- Fills the gap between a round hub and the spring tube that lies across it, so that dust and fingers stay out of a moving roller's slot.
- Datum: hip axis, Y along the tube, Z outward.
- Hub top: flat at z 14, 100 mm across with a rounded edge; a lane 32.4 mm wide in its cover disc takes this piece.
- Tube: 30 mm across, axis at z 30.5.
- A metal track rises from the hub to z 16, from y −14 to y 42, up to 25 mm wide.
- A 16 mm roller moves along Y to a last centre at y 38, its top at z 15, on a pin that goes up into the tube.
- Carries no working load: tube and hub are joined through the track.
- In plain view; sweat and light rain. 6,000 a year.

Nothing leans on this piece, so its job is to fit closely and look clean. ABS from a polished cavity suits that.

It is 32 mm wide, to drop into the lane, and its ends follow a 48.5 mm radius, inside the hub's outline. The top cradles the tube and stands 4.7 mm above the hub, which hides the joint from the side. Under the tube's lowest line 1.5 mm of material remains at both ends.

A slot 16.8 mm wide goes right through for the roller and its pin, from y −14.2 to y 46.4, so the roller keeps 0.4 mm at its last place. Round it the underside is hollowed 3 mm deep, which clears the track and leaves side walls of about 1.7 mm. The slot's lower end and the hollow's upper end lie 0.2 mm off the track's ends. That locates the saddle along the tube, and the tube traps it, so it needs no screws.

The model, in build123d:

```python
"""Tube saddle."""

from build123d import *

DRAFT = 1
ROLLER_REST = 24.5
LIFT = 13
SIDE_D = 16
SLIDE_OVER = 0.5
TRACK_LOW = -14
TRACK_HIGH = 42
HUB_D = 100
HUB_TOP = 14
FACE_PLAY = 0.2
SADDLE_W, SADDLE_H, SADDLE_FLOOR, SADDLE_R, SADDLE_WALL = 32, 4.7, 1.5, 48.5, 1.7
SADDLE_GROOVE_W, SADDLE_GROOVE_L, ROLLER_ROOM = 4.4, 89, 0.4
TUBE_D = 30
TUBE_Z = HUB_TOP + SADDLE_FLOOR + TUBE_D / 2
CLAMP_EDGE_R = 1

with BuildPart() as saddle:
    with BuildSketch(Plane.XY.offset(HUB_TOP)):
        Circle(SADDLE_R)
        Rectangle(SADDLE_W, HUB_D, mode=Mode.INTERSECT)
    extrude(amount=SADDLE_H, taper=DRAFT)
    fillet(saddle.edges().group_by(Axis.Z)[-1], CLAMP_EDGE_R)
    with Locations((0, 0, TUBE_Z)):
        Cylinder(TUBE_D / 2, HUB_D, rotation=(90, 0, 0), mode=Mode.SUBTRACT)
    # hollow underneath; the track's ends locate it
    low, high = TRACK_LOW - FACE_PLAY, TRACK_HIGH + FACE_PLAY
    with BuildSketch(Plane.XY.offset(HUB_TOP)):
        with GridLocations(SADDLE_W - 2 * SADDLE_WALL - SADDLE_GROOVE_W, 0, 2, 1):
            SlotOverall(SADDLE_GROOVE_L, SADDLE_GROOVE_W, rotation=90)
        with Locations((0, (TRACK_LOW + SIDE_D / 2 + high) / 2)):
            Rectangle(SADDLE_W - 2 * SADDLE_WALL - SADDLE_GROOVE_W, high - TRACK_LOW - SIDE_D / 2)
    extrude(amount=SADDLE_H - SADDLE_WALL, mode=Mode.SUBTRACT)
    end = ROLLER_REST + LIFT + SLIDE_OVER + SIDE_D / 2 + ROLLER_ROOM
    with BuildSketch(Plane.XY.offset(HUB_TOP)):
        with Locations((0, (low + end) / 2)):
            SlotOverall(end - low, SIDE_D + 2 * ROLLER_ROOM, rotation=90)
    extrude(amount=SADDLE_H, mode=Mode.SUBTRACT)

result = saddle.part
```
